A moulded pocket grip is screwed into the painted steel side of a battery module. Something soft must fill the gap between the grip's face and the wall, so that the grip neither rattles nor chafes the paint.

- The gap is 3 mm when the screws are tight; hard stops in the grip set it.
- The grip's face is 120 x 75 mm with 5 mm corners. The filler should not show beyond it.
- A collar of 93.6 x 53.6 mm passes through the middle, with a 0.6 mm fillet where it meets the face. It enters a cut-out of 94.1 x 54.1 mm in the wall, with 6 mm corners.
- Four bosses of 6.4 mm diameter cross the gap at ±55 and ±29 mm from the middle.
- Lifting loads go through the collar into the wall, not through this part.
- Dry room, 0 to 40 °C, ten years or more; 80,000 a year.

The part only has to stay springy, so I use EPDM sponge, which ages well, cut on a steel-rule die. It is cut 4.5 mm thick and squeezed to 3 mm. A third of squeeze takes up an uneven wall or a warped moulding, and the small screws can still pull the grip onto its stops.

The outline is 118 x 73 mm, 1 mm inside the grip's edge all round. Sponge this thick is cut to about 0.4 mm a side, and bulges by some 0.4 mm more when squeezed, so at only 0.25 mm inside the edge it could show by about half a millimetre. The opening of 96.6 x 56.6 mm leaves 1.5 mm round the collar, to keep the sponge from riding up on the 0.6 mm fillet. The same scatter and bulge can use up 0.8 mm of that, and 0.7 mm is then left. The four notches match the bosses at 6.4 mm and are open to the short edges. They hold the gasket in place on the grip while it is offered up to the wall, so it needs no adhesive; between the four bosses they hold it both ways. Round holes would leave only 0.8 mm of sponge to the short edge, less than a fifth of its thickness, and that is apt to tear as it leaves the die. Beside the notches the sponge is at its narrowest toward the long edges, where 4.3 mm is left, nearly its thickness.

The model, in FreeCAD:

```python
"""Grip gasket. EPDM sponge, drawn as cut, 4.5 mm thick; the tightened grip squeezes it to 3 mm."""

import FreeCAD as App
import Part
from FreeCAD import Vector

GRIP_L = 120
GRIP_H = 75
GRIP_R = 5
GRIP_MOUTH = (90, 50)
GASKET_FREE, GASKET_INSET = 4.5, 1  # the sponge as it is cut
GRIP_WALL = 1.8
GRIP_BOSS = 6.4
GRIP_SCREWS = [(x, y) for x in (-55, 55) for y in (-29, 29)]
GRIP_CUT, GRIP_CUT_R = [side + 2 * GRIP_WALL + 0.5 for side in GRIP_MOUTH], 6
GASKET_ROOM = 1.25  # from the wall's cut-out to the sponge; it leaves 1.5 round the grip's collar
NOTCH_R = 2


def rounded_box(length, width, height, radius):
    """A box centred on the origin, its upright edges rounded."""
    box = Part.makeBox(length, width, height, Vector(-length / 2, -width / 2, -height / 2))
    upright = [e for e in box.Edges if abs(e.CenterOfMass.z) < 1e-6]
    return box.makeFillet(radius, upright)


gasket = rounded_box(GRIP_L - 2 * GASKET_INSET, GRIP_H - 2 * GASKET_INSET, GASKET_FREE, GRIP_R)

# the cutters stand 1 mm proud of both sides
cut_h = GASKET_FREE + 2
cutters = [rounded_box(*(side + 2 * GASKET_ROOM for side in GRIP_CUT), cut_h, GRIP_CUT_R)]
for x, y in GRIP_SCREWS:
    # a notch from the boss's inner side out past the short edge
    notch = rounded_box(2 * GRIP_BOSS, GRIP_BOSS, cut_h, NOTCH_R)
    notch.translate(Vector(x + (GRIP_BOSS if x > 0 else -GRIP_BOSS) / 2, y, 0))
    cutters.append(notch)

result = gasket.cut(cutters)
Part.show(result)
```
